- Keeps dust and damp out of an electrical cabinet, between its rim and a flat screwed-on cover.
- Datum: the centre of the cabinet's open face.
- Rim at the sides: flat flanges from ±320 to ±350 mm.
- Rim at top and bottom: only the edge of a 2 mm plate, from ±390 to ±392 mm.
- The cover is flat 2 mm steel sheet and measures 694 x 784 mm. Its screws stand at ±335 mm across, at three heights: 0 and ±370 mm.
- The closed cover stays 2 mm off the rim.
- The cover comes off for service, and the seal must stay behind on the cabinet.
- 40 a year.

The gap is 2 mm, so I take 3 mm closed-cell foam and squeeze it by a third. It is laser-cut as one closed frame, with no joints at the corners to leak, and glued to the rim.

The frame measures 660 × 784 mm outside and 640 × 764 inside, a strip 10 mm wide all round. At the sides it covers the inner 10 mm of the flanges and ends at ±330. The screws' centres lie 5 mm outside that, so they don't pierce the foam. Their holes in the rim lead into the cabinet, though, so I ask the cabinet's designer for closed-end M4 rivet nuts there, set in sealant. Nothing but the foam holds the cover off the rim, either, and tightening a screw would crush the seal alongside. So each screw gets a steel spacer, 8 mm across with a 4.3 mm bore, glued to the head of its nut so that it stays behind with the seal. Head and spacer together are 2 mm thick.

Top and bottom are the weaker sides. There the foam bears on a 2 mm edge at its outer margin, and the cover has no screws between the corners. The narrow edge bites well into soft foam, but a plain flat cover can't keep up the squeeze at mid-width. Squeezed by a third, medium foam pushes back with about 0.05 N/mm², which is 0.1 N per mm along the 2 mm edge. Over the 670 mm between the screws, that load would bow even a full half of the cover, 392 mm of 2 mm sheet with I = 261 mm⁴, by 5 × 0.1 × 670⁴ / (384 × 210,000 × 261) = 4.8 mm. The foam has only 1 mm to give, so most of the squeeze would be lost. The sides would bow too, between screws 370 mm apart.

So I ask the cover's designer for a 20 mm lip, folded away from the cabinet, on all four edges. With an inside radius of 2 mm, the bend rounds off the outer 4 mm of the sealing face, and at top and bottom that is just where the rim's edge lies. So I also ask for a height of 792 mm instead of 784, which keeps the cover flat out to ±392. It still comes out through the hub's service opening, which is 796 mm high. With only 30 mm of the sheet beside it, the lip has I = 3,240 mm⁴, so the same load bows the top edge by 4.8 × 261 / 3,240 = 0.39 mm. That leaves 0.6 mm of squeeze, a fifth of the foam's thickness. The squeeze at mid-width still needs a test with that cover.

The model, in CadQuery, has only the foam frame; the spacers, the rivet nuts and the cover are pieces of their own:

```python
"""Cabinet seal."""

import cadquery as cq

SEAL_SHEET = 3
CABINET_W = 700
CABINET_H = 780
CABINET_T = 2
CABINET_LIP = 30

outer = (
    cq.Workplane("XY")
    .rect(CABINET_W - 2 * 20, CABINET_H + 2 * CABINET_T)
    .extrude(SEAL_SHEET)
    .edges("|Z")
    .fillet(6)
)
opening = (
    cq.Workplane("XY")
    .rect(CABINET_W - 2 * CABINET_LIP, CABINET_H - 2 * 8)
    .extrude(SEAL_SHEET)
    .edges("|Z")
    .fillet(4)
)

result = outer.cut(opening)
```
